A thin stainless tube, 16 mm outside, carries wires through the spinning hollow shaft of a robot's wrist drive. It is held at one end only, in the aluminium wrist body, and this part holds it there. The body has a wall 8 mm thick with a 30 mm bore through it, open to a free room in front. The tube and this part go in from behind, where the bore has a 0.6 mm chamfer. Behind the wall the tube runs on for 129 mm inside the shaft, whose bore is 19 mm, and must not touch it. Screw heads stand in front of the wall, outside a circle of 34 mm. The load is only the tube, its wires and vibration. Bonding is available in the shop, and 1,500 pieces are needed a year.

The tube has 1.5 mm of air around it in the shaft, so its tilt matters more than strength. The collar's bore is 16.1 mm, to leave room for adhesive, and that play tips the tube. A collar 8 mm long, the wall's thickness, would guide it over only 6.8 mm between its chamfers, and the far end could move 0.1 / 6.8 × 133 = 2.0 mm and touch. I therefore make the collar 19 mm long. Its chamfers leave 17.8 mm to guide the tube, so the far end then moves 0.1 / 17.8 × 138.5 = 0.8 mm. The collar's own play in the wall, 0.04 mm over 7.4 mm, adds 0.04 / 7.4 × 133 = 0.7 mm. Together they take up practically the whole gap, so the length alone doesn't keep the tube off the shaft. A jig must hold the tube's far end in line with the wall's bore until both bonds have set.

The first 8 mm is 29.96 mm across and is bonded into the wall. The remaining 11 mm only has to guide the tube, so it steps down to 22 mm, a 3 mm wall, well inside the screw heads.

It is turned from 6061 bar. The same metal as the body expands with it and doesn't strain the bond. The ends of the collar's bore are chamfered so that the adhesive isn't scraped off as the tube goes in. The collar enters the wall with its 29.96 mm shoulder leading, and that edge is sharp. There the wall's own chamfer spares the adhesive, which goes on the collar.

The model, in build123d:

```python
"""Tube collar."""

import math
from build123d import *

LEAD_IN = 0.6
PLAY = 0.04
PITCH = {3: 0.5, 4: 0.7, 5: 0.8, 6: 1, 8: 1.25, 10: 1.5}
TUBE_D = 16
TUBE_SPAN = (-137, 11)
COLLAR_D = 30
WRIST_FLOOR = 8
WAY = {"+X": Vector(1, 0, 0), "-X": Vector(-1, 0, 0), "+Y": Vector(0, 1, 0), "-Y": Vector(0, -1, 0), "+Z": Vector(0, 0, 1), "-Z": Vector(0, 0, -1)}


def seat(at, way="+Z", across=None):
    """A place whose z points along way."""
    z = WAY[way] if isinstance(way, str) else Vector(way).normalized()
    x = WAY[across] if across else WAY["+Y"] if abs(z.X) > 0.9 else WAY["+X"]
    return Plane(at, x_dir=x - z * x.dot(z), z_dir=z).location


def outline(points, blend=0):
    """A polygon; a third number on a point rounds that corner."""
    flat = [tuple(p[:2]) for p in points]
    turn = sum(a[0] * b[1] - a[1] * b[0] for a, b in zip(flat, flat[1:] + flat[:1]))
    with BuildSketch() as shape:
        Polygon(*(flat if turn > 0 else flat[::-1]), align=None)
        for p in points:
            if radius := p[2] if len(p) > 2 else blend:
                fillet(shape.vertices().sort_by_distance((*p[:2], 0))[0], radius)
    return shape.sketch


def oblong(u0, u1, v0, v1, blend=0):
    return outline([(u0, v0), (u1, v0), (u1, v1), (u0, v1)], blend)


def disc(d, u=0, v=0):
    with BuildSketch() as shape:
        with Locations((u, v)):
            Circle(d / 2)
    return shape.sketch


def turned(profile, place=Location()):
    """A profile of (r, z) revolved about the z of place."""
    with BuildPart() as solid:
        revolve(Plane.XZ * outline(profile), Axis.Z)
    return solid.part.solid().moved(place)


def band(bore, d, z0, z1, place=Location()):
    return turned([(bore / 2, z0), (d / 2, z0), (d / 2, z1), (bore / 2, z1)], place)


def cutter(cut):
    """The room that one machined feature takes, with its mouth at the origin."""
    if cut.kind == "face":
        wide, high, corner = cut.size if isinstance(cut.size, tuple) else (0, 0, 0)
        with BuildPart() as room:
            extrude(oblong(-wide / 2, wide / 2, -high / 2, high / 2, corner) if wide else disc(cut.size), cut.depth)
        return room.part.solid()
    if cut.kind == "track":
        return band(*cut.size, 0, cut.depth)
    r, end = cut.size / 2, -cut.depth
    if cut.kind == "seat":
        return turned([(0, 0.5), (r + LEAD_IN + 0.5, 0.5), (r, -LEAD_IN), (r, end), (0, end)])
    if cut.kind == "bore":
        return band(0, cut.size, end, 0.5)
    steps = [(0, 0.5), (r, 0.5), (r, end)]
    if cut.kind == "tap":
        pitch = cut.pitch or PITCH[cut.size]
        r, end = r - pitch / 2, end - 2 * pitch
        steps += [(r, -cut.depth), (r, end)]
    return turned([*steps, (0, end - r * math.tan(math.radians(20)))])


def machine(cuts):
    """Takes a table of machined features out of the piece being built."""
    rooms = [(cutter(cut), cut) for cut in cuts.values()]
    if rooms:
        add([room.moved(seat(at, cut.way)) for room, cut in rooms for at in cut.spots], mode=Mode.SUBTRACT, clean=False)


def sleeve_profile(bore, steps, edge=LEAD_IN):
    """A tube with its ends chamfered. steps: (diameter, from z, to z)."""
    (first, z0, _), (last, _, z1) = steps[0], steps[-1]
    outside = [(d / 2, z) for d, *ends in steps for z in ends][1:-1]
    return [(bore / 2 + edge, z0), (first / 2 - edge, z0), (first / 2, z0 + edge), *outside, (last / 2, z1 - edge), (last / 2 - edge, z1),
            (bore / 2 + edge, z1), (bore / 2, z1 - edge), (bore / 2, z0 + edge)]


COLLAR_PROFILE = sleeve_profile(TUBE_D + 0.1, [(COLLAR_D - PLAY, 0, WRIST_FLOOR), (TUBE_D + 6, WRIST_FLOOR, WRIST_FLOOR + TUBE_SPAN[1])])
profile = COLLAR_PROFILE
cuts = None

with BuildPart() as piece:
    revolve(Plane.XZ * outline(profile), Axis.Z)
    machine(cuts or {})

result = piece.part
```
